The handle of a circuit breaker works its snap mechanism through a rocking part. Datum: the rocking axis, with the part upright.

- It rocks 27.7° on two trunnions, 4.72 mm in diameter, that stand 1.3 mm out from a steel frame 23 mm wide. It has to go on after the frame is complete.
- Two springs hook on a 3 mm cross pin 30.4 mm above the axis and pull toward the frame with up to 157 N together.
- A second 3 mm pin, 6.5 mm toward the load end and 28.1 mm up, resets the latch.
- The plastic handle slides on from the side. Its T-slot is 12.5 mm wide and 1.27 mm high, with its roof at 34.6 mm and an 8 mm neck below.
- Case walls stand about 26.4 mm apart.
- Life is 10,000 operations, with greased pivots.
- We need 200,000 a year.

The part has to reach around the frame and carry pins and handle above it, so it is a bridge with two legs. It is formed from 1.21 mm sheet in a progressive die, and its pin holes are drilled in line. The outside width of 25.7 mm leaves 0.14 mm beside the frame on each side and about 0.35 mm to the case walls.

The legs end in forks, open at the bottom, with 4.82 mm seats. They drop over the trunnions, and the springs hold them there, so no fastener is needed. The pressure is 157 / (2 x 4.72 x 1.21) = 14 N/mm². These faces rub for 10,000 operations, so the steel is 16MnCr5, case hardened.

A lobe on each leg carries the reset pin. Above it the legs narrow to 6.6 mm, which lets the handle's 8 mm neck slide past. The web widens into two tabs, 12.4 mm across, that fill the T-slot and hold the handle.

CAD program (build123d, mm):

```python
"""Yoke."""

from math import copysign
from build123d import *

DRAFT = 0.6
SHEET_T = 1.21
PLATE_T = 1.52
ANCHOR_R = 30.4
RESET_PIN = Vector(6.5, 28.1)
YOKE_R = 34.6
YOKE_W = 6.6
YOKE_SPAN = 25.7
YOKE_TABS = 12.4
SKIRT_W = 19
FRAME_W = 23
TRUNNION_BORE = 3.2
YOKE_BEND_R = 1.85
PIVOT = 3
PLAY = 0.1
CUT, KEEP = Mode.SUBTRACT, Mode.INTERSECT


def pair(value):
    return (-value, value)


TRUNNION = TRUNNION_BORE + PLATE_T


def channel(width, thickness, web, tips):
    """Middle line of a U whose web's outer face lies at web."""
    half, middle = (width - thickness) / 2, web + copysign(thickness / 2, tips - web)
    return [(-half, tips), (-half, middle), (half, middle), (half, tips)]


YOKE_PATH = channel(YOKE_SPAN, SHEET_T, YOKE_R, -3)


def prism(x0, x1, width, z0, z1, ys=(0,), mode=Mode.ADD, r=0, draft=DRAFT):
    """Drafted blocks or pockets, one at each y: to size at z0, narrower toward z1."""
    way = copysign(1, z1 - z0)
    with BuildSketch(Plane((0, 0, z0), (1, 0, 0), (0, 0, way))) as plan:
        with Locations([((x0 + x1) / 2, way * y) for y in ys]):
            RectangleRounded(abs(x1 - x0), width, r) if r else Rectangle(abs(x1 - x0), width)
    return extrude(plan.sketch, abs(z1 - z0), taper=draft, mode=mode)


def outline(*corners, r=0, mode=Mode.ADD):
    """A polygon with rounded corners, for a sketch."""
    with BuildSketch(mode=Mode.PRIVATE) as polygon:
        Polygon(*corners, align=None)
        if r:
            fillet(polygon.vertices(), r)
    add(polygon.sketch, mode=mode)


def bent(plane, path, thickness, radius):
    """Section of sheet bent along a middle line, with this inside radius."""
    with BuildSketch(plane) as section:
        with BuildLine():
            FilletPolyline(*path, radius=radius + thickness / 2)
        trace(line_width=thickness)
    return section.sketch


half, fork, seat = YOKE_W / 2, TRUNNION / 2 + 2, TRUNNION + PLAY
lobe = [RESET_PIN + Vector(p) for p in ((3.3, -2), (3.3, 0.9), (1.2, 3.2), (half - RESET_PIN.X, 3.2))]
with BuildPart() as yoke:
    extrude(bent(Plane.YZ, YOKE_PATH, SHEET_T, YOKE_BEND_R), YOKE_TABS, both=True)
    with BuildSketch(Plane.XZ):
        outline((-fork, -2), (fork, -2), (fork, 16), *lobe, (half, YOKE_R + 2), (-half, YOKE_R + 2), (-half, 20), r=0.6)
        with Locations((0, -2)):
            SlotCenterToCenter(4, seat, rotation=90, mode=CUT)
        with Locations((0, ANCHOR_R), RESET_PIN):
            Circle((PIVOT + PLAY) / 2, mode=CUT)
    extrude(amount=FRAME_W, both=True, mode=KEEP)
    prism(*pair(YOKE_TABS / 2), SKIRT_W - 4, YOKE_R - SHEET_T, YOKE_R, r=0.6, draft=0)  # two tabs carry the handle

result = yoke.part
```
